Two gripper jaws slide toward each other, each pushed by its own air cylinder. This lever ties them together so that they always move equally and the pack stays centred.

It turns on a fixed upright journal of 40 mm diameter, midway between the jaws. A link runs from each end of the lever to one jaw. The links' pins on the jaws travel along lines 86 mm to either side of the journal's axis. Each link turns on an 8 mm shoulder screw with an M6 thread, which the lever has to hold.

Each jaw moves 63 mm, from 8 mm inside the gripping position to 55 mm outside it. A link carries up to 1,170 N if one cylinder has no air. The joint gets no lubrication, in paper dust. 300 are needed a year.

Equal jaw travel needs two equal arms. I make them 86 mm long, the same as the jaw pins' offset. The links then lie along the jaws' travel in the gripping position and push hardly sideways. Opening by 55 mm turns the lever about 40°.

The outline is a flat double taper, cut by laser from 10 mm S235: 60 mm wide at the hub and 22 mm at the ends. The thickness gives the M6 threads 10 mm of hold.

The hub is bored to 44 mm for a dry bush on the 40 mm journal, since nobody will grease it. That bore is also the weakest section. The moment there is 1,170 × 0.086 = 101 N·m, and the metal on both sides of the bore has a section modulus of 3,630 mm³, which gives 28 MPa. Zinc plating protects the steel without paint flaking onto packs.

CAD program (build123d, mm):

```python
"""Centring lever."""

import math
from typing import NamedTuple
from build123d import *

STOCK = 3
LEAD_IN = 1
PITCH = {3: 0.5, 4: 0.7, 5: 0.8, 6: 1, 8: 1.25, 10: 1.5, 12: 1.75, 16: 2, 20: 2.5}


def polar(radius, angle, centre=(0, 0)):
    return (centre[0] + radius * math.cos(math.radians(angle)), centre[1] + radius * math.sin(math.radians(angle)))


def ring(pcd, count, start=0, centre=(0, 0)):
    return [polar(pcd / 2, start + 360 * k / count, centre) for k in range(count)]


def level(z, side=1, centre=(0, 0)):
    """A face square to z that looks up (side 1) or down (-1); x stays x."""
    return Plane((*centre, z), x_dir=(1, 0, 0), z_dir=(0, 0, side))


class Cut(NamedTuple):
    """What is machined from one face. kind: drill, tap, ream, seat (a fitting bore), recess, spot (a spot face), face or rim (the chamfer round a faced boss)."""

    kind: str
    face: Plane  # its z points out of the metal
    d: float | tuple  # (length, width) of a faced pad
    depth: float = 0
    spots: tuple | list = ((0, 0),)
    sink: tuple = ()  # a counterbore: diameter, depth
    rough: float = 0  # the diameter of the hole that is there already
    through: bool = False
    over: float = STOCK + 2  # how high the metal may stand above the face
    point: float = 0.36  # the slope of a blind hole's floor: 0.36 from a drill of 140 degrees, 0.59 from one of 118


def tap_drill(cut):
    """Diameter and depth of the hole under a thread."""
    return round((cut.d - PITCH[cut.d]) * 20) / 20, cut.depth + (0 if cut.through else 3 * PITCH[cut.d])


def spun(points):
    """The solid that a closed profile of (radius, z) sweeps about z."""
    return Solid.revolve(Face(Wire.make_polygon([(r, 0, z) for r, z in points])), 360, Axis.Z)


def cutter(cut):
    """The room that one cut leaves, about the origin of its face."""
    over = cut.over
    if isinstance(cut.d, tuple):
        return Solid.extrude(Face.make_rect(*cut.d), (0, 0, over))
    r = cut.d / 2
    if cut.kind == "face":
        return Solid.make_cylinder(r, over)
    if cut.kind == "rim":
        return spun([(r - cut.depth - 0.3, 0.3), (r + 0.3, -cut.depth - 0.3), (r + 0.3, 0.3)])
    if cut.kind == "seat":
        return spun([(0, 0), (r + LEAD_IN, 0), (r, -LEAD_IN), (r, -cut.depth), (0, -cut.depth)])
    mouth = [(0, over), (cut.sink[0] / 2, over), (cut.sink[0] / 2, -cut.sink[1]), (r, -cut.sink[1])] if cut.sink else [(0, over * (cut.kind == "spot")), (r, over * (cut.kind == "spot"))]
    if cut.through or cut.kind in ("recess", "spot"):
        return spun([*mouth, (r, -cut.depth), (0, -cut.depth)])
    if cut.kind == "tap":
        core, deep = tap_drill(cut)
        return spun([*mouth, (r, -cut.depth), (core / 2, -cut.depth), (core / 2, -deep), (0, -deep - 0.18 * core)])
    return spun([*mouth, (r, -cut.depth), (0, -cut.depth - cut.point * r)])


def machine(*cuts):
    """Takes the cuts off the part that is being built."""
    for cut in cuts:
        room = cutter(cut)
        add([room.moved(cut.face.location * Pos(*spot)) for spot in cut.spots], mode=Mode.SUBTRACT, clean=False)


def about(centre, radius):
    """In an outline: the edge runs round this centre. Other entries are corners, (x, y, radius)."""
    return (*centre, radius, "round")


def normals(circles):
    """For each straight of an anticlockwise outline, the angle of its outward normal."""
    pairs = zip(circles, circles[1:] + circles[:1])
    return [math.atan2(b[1] - a[1], b[0] - a[0]) - math.acos((a[2] - b[2]) / math.dist(a[:2], b[:2])) for a, b in pairs]


def contour(outline, z=0, inset=0):
    """An anticlockwise outline of straights and arcs at height z, drawn in by inset."""
    ways = normals([(x, y, r if rest else 0) for x, y, r, *rest in outline])
    edges, ends = [], []
    for (x, y, r, *rest), before, after in zip(outline, ways[-1:] + ways, ways):
        turn = (after - before) % math.tau if rest else (after - before + math.pi) % math.tau - math.pi
        if not rest:
            r = math.copysign(r, turn)
            x, y = polar(-r / math.cos(turn / 2), math.degrees(before + turn / 2), (x, y))
        arc = [(*polar(r - inset, math.degrees(before + turn * f), (x, y)), z) for f in (0, 0.5, 1)]
        edges.append(Edge.make_three_point_arc(*arc))
        ends.append(arc)
    lines = [Edge.make_line(a[2], b[0]) for a, b in zip(ends, ends[1:] + ends[:1])]
    return Wire([edge for pair in zip(edges, lines) for edge in pair])


LEVER_ARM = 86
LEVER_T = 10
LEVER_HUB = 30
LEVER_BUSH = (40, 44)
LINK_PIN = (8, 10, 6, 11)
LEVER_CUTS = [Cut("seat", level(LEVER_T), LEVER_BUSH[1], LEVER_T, rough=LEVER_BUSH[1] - 3, through=True), Cut("tap", level(LEVER_T), LINK_PIN[2], LEVER_T, ring(2 * LEVER_ARM, 2, 90), through=True)]

with BuildPart() as p:
    with BuildSketch():
        add(Face(contour([about((0, -LEVER_ARM), 11), about((0, 0), LEVER_HUB), about((0, LEVER_ARM), 11), about((0, 0), LEVER_HUB)])))
    extrude(amount=LEVER_T)
    machine(*LEVER_CUTS)

result = p.part
```
